Design the tray that carries a slide-in power supply, 100,000 a year. Datum: x right from centre, y back from front, z up from underside.

- Case: 76 × 40 outside, in a bay 348 deep; smooth sides.
- Board: six Ø4.2 press-in standoffs at x ±31.3, y 42, 178 and 331. Guard its card edge, ending at y 344. Earth stud Ø3 at (-12, 31.5).
- Fan: full height, x -4 to 36, to y 29.
- M3 screws with thin countersunk heads, Ø5.4 × 0.55, from outside, both walls: front panel at y 9, z 9.5 and 30.5; main lid, from y 65.5, at y 70, 178 and 329, z 25.
- Front lid: underside z 39.2, M3 at (-32.8, 51.5); right wall M3 at y 44, z 33.
- Left wall: Ø2 latch rivets at y 59, z 23 and 30; catch at y 16–24, z 25.8–28.5.
- Handle pivots: Ø2.2 at y -9, z 20; 50 N forward each, 1.5 inside the wall.

Nearly everything bolts to this tray, so it is one U-shaped pressing in 1.0 galvanised steel DX51D, made on a progressive die with 1.0 inside radii.

The fan takes the full height, so the floor is cut away from x = -4.5 to the right wall, back to y = 31. The walls are 40 high up to y = 65.5 and 30 high behind, where the lid takes over.

Screw and latch-rivet holes are countersunk to keep the sides smooth. A tab folded in from the left wall carries a tapped collar for the front lid. The catch gets a window from y = 15.3 to 24.7.

Two ears, 11 high, carry the handle. Bending and pull together put about 75 MPa at each pivot hole. At the rear the walls run on to y = 346, 2 past the card edge, and take the knock when the unit is stood on end.

An M3 press-in standoff wants about 6 from its centre to the edge of the sheet. The floor ends at y = 335, only 4 behind the centres of the rear two, where it would bulge as they go in and hold them poorly. So behind each of them a flat tab, 9 wide, carries the floor on to y = 337. That makes the 6, and leaves 3.9 of floor behind the hole.

CAD program (CadQuery, mm):

```python
"""Base."""

import cadquery as cq

WIDTH, HEIGHT, LENGTH, CASE_END = 76, 40, 346, 335
BASE_T = 1.0
BASE_R = 1.0
SHEET_T = 0.8
INSIDE, ROOF = WIDTH / 2 - BASE_T, HEIGHT - SHEET_T
SEAM_Y = 65.5
WALL_TOP = 30
WALL_FOOT = 2.4
WING_TOP = 20.5
TOP_SCREWS = [(-32.8, 51.5), (-9.9, 4.4)]
FACE_SCREWS = [(9, 9.5), (9, 30.5)]
COVER_SCREWS = [(70, 25), (178, 25), (329, 25)]
HOOD_SCREW = (44, 33)
M3 = 3
COLLAR_H = 1.0
SINK_D = 5.4
SINK_HOLE = 4.3
FILM_X = -4.5
FILM_Y = 31
FAN = 40
PIVOT_Y, PIVOT_Z, EAR_R = -9, 20, 5.5
TAIL_D = 2.2
RIVET_D = 2
RIVET_PLAY = 0.1
RIVET_SINK = 3.3
LEAF_RIVETS = [(59, 23), (59, 30)]
BARB_Y = 16
BARB_END = 24
BARB_TOP = 30.5
STANDOFF_D = 4.2
STANDOFF_EDGE = 6  # least distance from a standoff's centre to the floor's edge
BOARD_SCREWS = [(side * 31.3, y) for y in (42, 178, 331) for side in (-1, 1)]
EARTH_POST = (-12, 31.5)


def rounded(*corners):
    """A polygon; a corner's third number is its radius."""
    points = [corner[:2] for corner in corners]
    shape = cq.Sketch().polygon([*points, points[0]])
    for x, y, radius in (corner for corner in corners if len(corner) == 3):
        shape = shape.reset().vertices(cq.selectors.NearestToPointSelector((x, y, 0))).fillet(radius)
    return shape.reset()


def countersink(body, plane, places, d=SINK_D, hole=SINK_HOLE, depth=BASE_T):
    return body.copyWorkplane(plane).pushPoints(places).cskHole(hole, d, 90, depth)


outside, nose, (tab_x, tab_y) = WIDTH / 2, PIVOT_Y - EAR_R, TOP_SCREWS[0]
channel = rounded((-outside, HEIGHT), (-outside, 0, BASE_R + BASE_T), (outside, 0, BASE_R + BASE_T), (outside, HEIGHT),
                  (INSIDE, HEIGHT), (INSIDE, BASE_T, BASE_R), (-INSIDE, BASE_T, BASE_R), (-INSIDE, HEIGHT))
side = rounded((1, 0), (CASE_END, 0), (CASE_END, WALL_FOOT), (LENGTH, WALL_FOOT, 1.5), (LENGTH, WING_TOP, 1.5),
               (CASE_END, WING_TOP, 0.5), (CASE_END, WALL_TOP, 1), (SEAM_Y, WALL_TOP, 1), (SEAM_Y, HEIGHT, 0.5), (0, HEIGHT, 0.5),
               (0, PIVOT_Z + EAR_R, 0.5), (nose, PIVOT_Z + EAR_R, EAR_R - 0.2), (nose, PIVOT_Z - EAR_R, EAR_R - 0.2), (0, PIVOT_Z - EAR_R, 0.5),
               (0, WALL_FOOT), (1, WALL_FOOT))
base = cq.Workplane("XZ").placeSketch(channel).extrude(LENGTH, both=True)
base = base.intersect(cq.Workplane("YZ").placeSketch(side).extrude(WIDTH, both=True))

# the fan is as high as the case, so the floor is cut away under it
film = (
    cq.Workplane("XY")
    .box(2 * FAN, 2 * FILM_Y, WALL_FOOT, centered=(False, True, False))
    .edges("|Z")
    .fillet(1)
    .translate((FILM_X, 0, 0))
)
base = base.cut(film)

# the floor runs on in a tab behind each rear standoff, to give it its edge distance
rear_tabs = (
    cq.Workplane("XY")
    .pushPoints(BOARD_SCREWS[-2:])
    .rect(9, 2 * STANDOFF_EDGE)
    .extrude(BASE_T)
    .edges("|Z")
    .fillet(1)
)
base = base.union(rear_tabs)

# relief for the screw tab, window for the barb
relief = cq.Workplane("YZ").center(tab_y, HEIGHT).rect(14, 7).extrude(-WIDTH).edges("|X").fillet(0.7)
window = (
    cq.Workplane("YZ")
    .center((BARB_Y + BARB_END) / 2, BARB_TOP - 3)
    .rect(BARB_END - BARB_Y + 1.4, 5)
    .extrude(-WIDTH)
    .edges("|X")
    .fillet(0.5)
)
base = base.cut(relief).cut(window)

# screw tab with its tapped collar
tab = rounded((-outside, 36), (-outside, ROOF, BASE_R + BASE_T), (tab_x + 4, ROOF),
              (tab_x + 4, ROOF - BASE_T), (-INSIDE, ROOF - BASE_T, BASE_R), (-INSIDE, 36))
base = base.union(cq.Workplane("XZ", origin=(0, tab_y, 0)).placeSketch(tab).extrude(5.5, both=True))
roof = cq.Workplane("XY", origin=(0, 0, ROOF))
collar = roof.pushPoints([(tab_x, tab_y)]).circle((M3 + BASE_T) / 2).extrude(-(BASE_T + COLLAR_H))
base = base.union(collar)
base = base.copyWorkplane(roof).pushPoints([(tab_x, tab_y)]).hole(M3, BASE_T + COLLAR_H)

# the left wall's plane takes its places as (z, y)
right = cq.Workplane("YZ", origin=(outside, 0, 0))
left = cq.Workplane("ZY", origin=(-outside, 0, 0))
base = countersink(base, right, FACE_SCREWS + COVER_SCREWS + [HOOD_SCREW])
base = countersink(base, left, [(z, y) for y, z in FACE_SCREWS + COVER_SCREWS])
base = countersink(base, left, [(z, y) for y, z in LEAF_RIVETS], RIVET_SINK, RIVET_D + RIVET_PLAY)
base = base.copyWorkplane(right).pushPoints([(PIVOT_Y, PIVOT_Z)]).hole(TAIL_D + RIVET_PLAY, WIDTH)

floor = cq.Workplane("XY", origin=(0, 0, BASE_T))
base = base.copyWorkplane(floor).pushPoints(BOARD_SCREWS).hole(STANDOFF_D, BASE_T)
base = base.copyWorkplane(floor).pushPoints([EARTH_POST]).hole(M3, BASE_T)

result = base
```
